This arm carries one drive wheel of an indoor robot and lets it follow the floor. 24 a year, one pattern for both sides.

Datum: the axle; y rearward, z up.
- Pivot pin: 14 mm spigot at y −120, z −12. The arm swings 5° down and 5° up.
- Inner face: gearmotor with an 80 mm square flange, M5 on a 66 mm square centred at z 15.
- Outer face: bearing housing with a 40 mm body that passes through the arm, 64 mm flange, four M4 on a 52 mm circle at 45°.
- Outer face: spring seat, two M5 at y 58 and 82, z 5.
- The chassis plate's top is at z −37 and exists only behind y 48 and ahead of y −48. The arm must rest on it at full droop.

The wheel's middle is 71 mm outboard of the arm. If the robot is tipped onto one wheel, the tyre carries 430 N.

Everything bolts to two parallel faces, so a flat plate will do: 8 mm 6061-T6, laser-cut, with the pin hole reamed and the threads tapped in a jig.

Twist decides the section, because the wheel hangs outboard. 430 N × 71 mm = 30.5 N m. Just behind the pivot boss the arm is 41 mm high, and there the shear is 30,500 / (0.29 × 41 × 8²) = 40 MPa, well within this alloy; 0.29 is the torsion factor of a rectangle five times as high as it is thick. Around the axle the plate grows to 88 mm, to back the motor flange and make up for the 40.3 mm hole.

The droop stop is part of the outline. A heel from y 44 to 93 is cut at 5°, so it lands flat on the chassis plate and needs no separate stop. Motor holes are clearance holes, since the motor has its own threads; housing and spring seat screw into the arm.

The part in FreeCAD (millimetres):

```python
"""Swing arm. Carries the gearmotor on its inner face and the wheel's housing on its outer one; its heel lands on the plate at full droop. Its origin is on the axle."""

import math
import FreeCAD as App
import Part
from FreeCAD import Vector

CLEAR = {3: 3.4, 4: 4.5, 5: 5.5, 6: 6.6}
HEM = 30
PLATE = {"t": 8}
FLOOR = HEM + PLATE["t"]
WHEEL = {"d": 150}
AXLE_Z = WHEEL["d"] / 2
MOTOR = {"square": 80, "holes": 66, "offset": 15}
SWING = {"t": 8, "pivot": (-120, 63), "boss": 17, "low": 46, "top": 134, "heel": (44, 93), "heel_top": 96, "droop": 5}
PIVOT = {"spigot": 14}
SPRING = {"at": (198, 70), "z": 65}
SPRING_SEAT = {"screws": [(-12, 15), (12, 15)]}
AXLE = {"body": 40, "bolts": (4, 4, 52)}


def square(pitch, at=(0, 0)):
    return [(at[0] + u * pitch / 2, at[1] + v * pitch / 2) for u in (-1, 1) for v in (-1, 1)]


def polar(radius, degrees):
    return radius * math.cos(math.radians(degrees)), radius * math.sin(math.radians(degrees))


def ring_of(count, diameter):
    return [polar(diameter / 2, (k + 0.5) * 360 / count) for k in range(count)]


def outline(x, corners):
    """The face inside these corners, square to the x axis."""
    points = [Vector(x, c[0], c[1]) for c in corners]
    bends = []  # start, middle and end of each corner
    for corner, before, point, after in zip(corners, points[-1:] + points[:-1], points, points[1:] + points[:1]):
        radius = corner[2] if len(corner) > 2 else 0
        if not radius:
            bends.append((point, None, point))
            continue
        back = (before - point).normalize()
        ahead = (after - point).normalize()
        half_angle = back.getAngle(ahead) / 2
        reach = radius / math.tan(half_angle)
        middle = (back + ahead).normalize() * (radius / math.sin(half_angle) - radius)
        bends.append((point + back * reach, point + middle, point + ahead * reach))
    edges = []
    for (start, middle, end), following in zip(bends, bends[1:] + bends[:1]):
        if middle is not None:
            edges.append(Part.Arc(start, middle, end).toShape())
        edges.append(Part.LineSegment(end, following[0]).toShape())
    return Part.Face(Part.Wire(edges))


def holes(x, points, diameter, depth):
    return [Part.makeCylinder(diameter / 2, depth, Vector(x, u, v), Vector(1, 0, 0)) for u, v in points]


MOTOR_HOLES = square(MOTOR["holes"], (0, MOTOR["offset"]))

s, (y, z), droop = SWING, SWING["pivot"], math.radians(SWING["droop"])
heel = lambda at: (at, z + (FLOOR - z + (at - y) * math.sin(droop)) / math.cos(droop))
half, face = MOTOR["square"] / 2 + 4, -s["t"] / 2
corners = [
    (y - s["boss"], s["low"], s["boss"] - 1),
    (s["heel"][0] - 6, s["low"], 4),
    heel(s["heel"][0]),
    (*heel(s["heel"][1]), 3),
    (s["heel"][1], s["heel_top"], 8),
    (half, s["top"], 10),
    (-half, s["top"], 10),
    (-half - 16, s["heel_top"], 20),
    (y - s["boss"], z + s["boss"], s["boss"] - 1),
]

arm = outline(face, [(c[0], c[1] - AXLE_Z, *c[2:]) for c in corners]).extrude(Vector(s["t"], 0, 0))
cuts = holes(face, [(0, 0)], AXLE["body"] + 0.3, s["t"])
cuts += holes(face, ring_of(AXLE["bolts"][0], AXLE["bolts"][2]), AXLE["bolts"][1], s["t"])
cuts += holes(face, MOTOR_HOLES, CLEAR[5], s["t"])
cuts += holes(face, [(y, z - AXLE_Z)], PIVOT["spigot"], s["t"])
cuts += holes(face, [(SPRING["at"][1] + u, SPRING["z"] + v - AXLE_Z) for u, v in SPRING_SEAT["screws"]], 5, s["t"])
arm = arm.cut(cuts)

result = arm
Part.show(result)
```
